In the welded yoke of a lifting tool, a vertical bearing column 76.2 mm across has to be joined to a flat steel face on each side of it, 61.25 mm from the column's axis; the narrower face is the side of a box tube 50.8 mm wide, whose 6 mm corner radii leave 38.8 mm of it flat. Each side is joined at two levels 135 mm apart. The worst bending, 230 N m, pulls at one level and pushes at the other, with up to 0.7 kN of weight shared between them. Forty of these joining pieces are needed a year.

Over a 135 mm spacing, 230 N m becomes 1.7 kN of push or pull in each piece. That runs along the plane of a plate laid flat, where it is stiffest.

So it is a horizontal S235 plate, laser-cut from 9.5 mm stock. One end is hollowed to the column's 38.1 mm radius and the other is straight. The hollow gives a long weld round the column and sets the distance to the face without a jig for each piece.

Its width is 50.8 mm, the same as the box tube. The weld there counts only along the 38.8 mm flat, as the last 6 mm of the plate on each side stand off the tube's rounded corners. The direct stress there is 1.7 kN over 370 mm², or 4.6 MPa. The weight bends the plate across its thickness, where it is weakest. Even if one piece took all 0.7 kN over its longest free edge, 33 mm, that would be 23 N m on a section modulus of 587 mm³ along the flat, or 39 MPa, still far below the 235 MPa at which S235 yields. One shape fits both sides and both levels.

The part in OpenSCAD (millimetres):

```openscad
// Gusset.

$fn = 192;

IN = 25.4;
THICK_PLATE = 9.53;
MAST_X = -282;
MAST_SIZE = [2.5 * IN, 2 * IN];
SWIVEL_X = -375;
COLUMN_D = 3 * IN;
MAST_REAR = MAST_X - MAST_SIZE[0] / 2;
GUSSET_REACH = MAST_REAR - SWIVEL_X;

module gusset_outline() {
    difference() {
        translate([0, -MAST_SIZE[1] / 2])
            square([GUSSET_REACH, MAST_SIZE[1]]);
        circle(d = COLUMN_D);
    }
}

module gusset() {
    linear_extrude(THICK_PLATE)
        gusset_outline();
}

gusset();
```
